The nose of an ultrasound probe carries the therapy transducer and a single-use balloon full of cooling water. Depths count from its joint with the probe's core.

- Core: a 72 mm flange with four M3 screws on a 59 mm circle, and a 48 mm plug, 8 mm long, with an O-ring.
- Transducer: 56 mm across and 18 mm deep, its rim at depth 47. Two 2 mm flow holes pass through it, opposite each other at a radius of 26 mm.
- Balloon: its bead, 3 mm wide and 2.5 mm deep, begins at depth 4 and must hold without a tool. Water enters and leaves through two ring channels in its wall, at depths 20 and 26.
- Water at 0.5 bar must never reach the cables in the middle.
- Wiped with disinfectant after each patient; 20 a year.

The piece is a ring with accurate seats inside and out, so I turn it from ABS rod. ABS insulates, and the transducer can be bonded into it.

Outside, a groove 3 mm wide with a 69 mm floor takes the bead. The rib below it is 74 mm across and 2.5 mm wide, chamfered in front so that the bead snaps over. The nose then tapers to 59 mm, which helps the balloon on.

Inside, a smooth 48 mm bore, 10 mm deep, seals on the O-ring. The transducer sits in a 56.1 mm bore against a step at depth 29. At the rim 1.45 mm of wall is left.

For the water, two blind radial ports of 2.5 mm open under the balloon's channels. They stop more than 2 mm short of the dry bore. From each, a 2 mm duct runs down at a radius of 26 mm into the transducer's flow hole.

CAD program (OpenSCAD, mm):

```openscad
// Probe nose. z counts upward from the tilt axis of the head that carries the probe: the joint with the core lies at z = -319, and a depth d at z = -319 - d.

$fn = 192;
eps = 0.01;

GIRDLE_LOW = -323;
NOSE_TOP = -319;
TIP = -366;
CORE_FLANGE = 72;
NOSE_PCD = 59;
NOSE_GROOVE_R = 34.5;
NOSE_GROOVE_WIDE = 3;
NOSE_RIB_R = 37;
NOSE_RIB_WIDE = 2.5;
APERTURE = 56;
BOWL_HIGH = 18;
PORTS = [[-59, -339], [121, -345]];      // the liquid's two ways: angle and height of each mouth
PORT_D = 2.5;
DUCT_D = 2;
DUCT_R = 26;
NOSE_BORE = 48;
BOWL_SEAT = TIP + BOWL_HIGH;


module hole(d, z0, z1) {
    translate([0, 0, z0])
        cylinder(d = d, h = z1 - z0);
}


// Blind threads down from a face; the core hole goes three pitches deeper.
module tapped(m, pitch, depth) {
    hole(m, -depth, 1);
    hole(m - pitch, -depth - 3 * pitch, 1);
}


module body() {
    back = GIRDLE_LOW - NOSE_GROOVE_WIDE;
    front = back - NOSE_RIB_WIDE;
    rotate_extrude()
        polygon([
            [NOSE_BORE / 2, NOSE_TOP - 1],
            [NOSE_BORE / 2 + 1, NOSE_TOP],
            [CORE_FLANGE / 2 - 0.5, NOSE_TOP],
            [CORE_FLANGE / 2, NOSE_TOP - 0.5],
            [CORE_FLANGE / 2, GIRDLE_LOW],
            [NOSE_GROOVE_R, GIRDLE_LOW],
            [NOSE_GROOVE_R, back],
            [NOSE_RIB_R, back],
            [NOSE_RIB_R, front + 0.8],
            [NOSE_RIB_R - 0.8, front],
            [35.5, front],
            [35.5, front - 2],
            [APERTURE / 2 + 1.5, TIP],
            [APERTURE / 2 + 0.05, TIP],
            [APERTURE / 2 + 0.05, BOWL_SEAT],
            [NOSE_BORE / 2 - 2.5, BOWL_SEAT],
            [NOSE_BORE / 2 - 2.5, NOSE_TOP - 10],
            [NOSE_BORE / 2, NOSE_TOP - 10]
        ]);
}


module port(z) {
    translate([DUCT_R - 1.5, 0, z])
        rotate([0, 90, 0])
            rotate_extrude()
                polygon([[0, -0.3 * PORT_D], [PORT_D / 2, 0], [PORT_D / 2, 15], [0, 15]]);
    translate([DUCT_R, 0, 0])
        hole(DUCT_D, BOWL_SEAT - eps, z);
}


// The balloon's bead snaps over the rib into the groove behind it. The tubes plug into the balloon's own thick wall, in which two ring channels lie over the two ports;
// from these, ducts lead down to the transducer's flow holes and stay clear of the dry bore.
module probe_nose() {
    difference() {
        body();
        for (angle = [45 : 90 : 315])
            rotate([0, 0, angle])
                translate([NOSE_PCD / 2, 0, NOSE_TOP])
                    tapped(3, 0.5, 9);
        for (p = PORTS)
            rotate([0, 0, p[0]])
                port(p[1]);
    }
}


probe_nose();
```
